Hot gas carrying silica powder leaves our CVD gas head through a passage on each side. I need the top and both ends of the hood that gathers it into a round pipe.

Measure from the head's centre and the chamber rim's face. The passage's opening runs from 36 to 61.5 mm off centre and is 176 mm long. It lies 6.5 mm above the rim, between 2 mm deck plates. A flat upright wall closes the hood's inner side at 36 mm. A flat plate leaning outward by 22° closes the outer side. The pipe, 50 mm outside and 46 mm inside, stands on the hood 94.5 mm above the rim, 67 mm off centre, midway along the opening.

A lifting lug, 24 mm long and 8 mm thick, stands 2 mm on the upright wall and 6 mm on the hood. It pulls up with 200 N. Yearly need: 200.

A slot 176 mm long has to become a 46 mm hole within 88 mm of height. One strip of 2 mm 304 sheet does it, laser cut and folded down twice from a flat crown.

The slopes stand at 55°. That leaves 57 mm of flat crown between the bends, so the 50 mm pipe has about 3.4 mm for its weld at front and back. A shallower slope from the same feet would shorten the crown.

The strip widens from 25.2 mm at its feet to 59.6 mm at the crown, following the leaning outer plate. The pipe then fits across the crown too. The hole is 46 mm, the same as the pipe's bore, so no ledge collects powder.

If the crown alone took the lug's pull, with the wall 3 mm away, it would see 200 × 3 / (24 × 2² / 6) = 38 MPa. That is low for this steel, and the wall shares the load.

The part in FreeCAD (millimetres):

```python
"""Hood. Crown and both slopes, folded from one strip that narrows toward its feet.

x = 0 is the upright wall's face, 36 mm off the head's centre.
z = 0 lies 209.5 mm below the chamber rim's face; RIM is the height of the passage's opening.
"""

import FreeCAD as App
import Part
from FreeCAD import Vector
from math import cos, radians, sin, tan

SHEET = 2
HALF_W = 63.5
WELL = 34
RIM = 216
VENT_IN = WELL + SHEET
VENT_OUT = HALF_W - SHEET
HOOD_TOP, HOOD_CROWN, HOOD_SLOPE, HOOD_LEAN = 304, 30, 55, 22
FOOT_Z, CROWN_Z = RIM + SHEET / 2 * cos(radians(HOOD_SLOPE)), HOOD_TOP - SHEET / 2
HOOD_FOOT = HOOD_CROWN + (CROWN_Z - FOOT_Z) / tan(radians(HOOD_SLOPE))
HOOD_LINE = [(-HOOD_FOOT, FOOT_Z), (-HOOD_CROWN, CROWN_Z), (HOOD_CROWN, CROWN_Z), (HOOD_FOOT, FOOT_Z)]
HOOD_RUN = (CROWN_Z - FOOT_Z) / sin(radians(HOOD_SLOPE)) - 1.5 * SHEET * tan(radians(HOOD_SLOPE / 2))
SIDE_Z = RIM + SHEET * sin(radians(HOOD_LEAN))
FOOT_W = VENT_OUT - VENT_IN - (SIDE_Z - RIM) * tan(radians(HOOD_LEAN))
CROWN_W = FOOT_W + HOOD_RUN * sin(radians(HOOD_SLOPE)) * tan(radians(HOOD_LEAN))
LUG_T = 8
ELBOW_D = 50
ELBOW_WALL = 2
ELBOW_X = WELL + LUG_T + ELBOW_D / 2
ELBOW_BORE = ELBOW_D - 2 * ELBOW_WALL


def folded(line, thickness, radius, length):
    """A sheet bent along a middle line, with that inside radius."""
    points = [Vector(0, y, z) for y, z in line]
    legs = [(b - a).normalize() for a, b in zip(points, points[1:])]
    normals = [Vector(0, -d.z, d.y) for d in legs]
    mitres = [(n + m) * (1 / (1 + n.dot(m))) for n, m in zip(normals, normals[1:])]
    offsets = [normals[0]] + mitres + [normals[-1]]
    outer = [p + o * (thickness / 2) for p, o in zip(points, offsets)]
    inner = [p - o * (thickness / 2) for p, o in zip(points, offsets)]

    profile = Part.Face(Part.makePolygon(outer + inner[::-1] + outer[:1]))
    sheet = profile.extrude(Vector(length, 0, 0))
    for side, bend in ((inner, radius), (outer, radius + thickness)):
        middles = [p + Vector(length / 2, 0, 0) for p in side[1:-1]]
        edges = [e for e in sheet.Edges
                 if any(e.CenterOfMass.distanceToPoint(m) < 1e-4 for m in middles)]
        sheet = sheet.makeFillet(bend, edges)
    return sheet


hood = folded(HOOD_LINE, SHEET, SHEET, CROWN_W)

slope = App.Placement(Vector(0, -HOOD_FOOT, FOOT_Z), App.Rotation(Vector(1, 0, 0), HOOD_SLOPE))
corners = [slope.multVec(Vector(x, y, -SHEET))
           for x, y in ((FOOT_W, 0), (CROWN_W, 0), (CROWN_W, HOOD_RUN))]
taper = Part.Face(Part.makePolygon(corners + corners[:1]))
taper = taper.extrude(slope.Rotation.multVec(Vector(0, 0, 2 * SHEET)))
hood = hood.cut(taper)
hood = hood.cut(taper.mirror(Vector(0, 0, 0), Vector(0, 1, 0)))

hole = Part.makeCylinder(ELBOW_BORE / 2, SHEET, Vector(ELBOW_X - VENT_IN, 0, HOOD_TOP - SHEET))
hood = hood.cut(hole)

result = hood
Part.show(result)
```
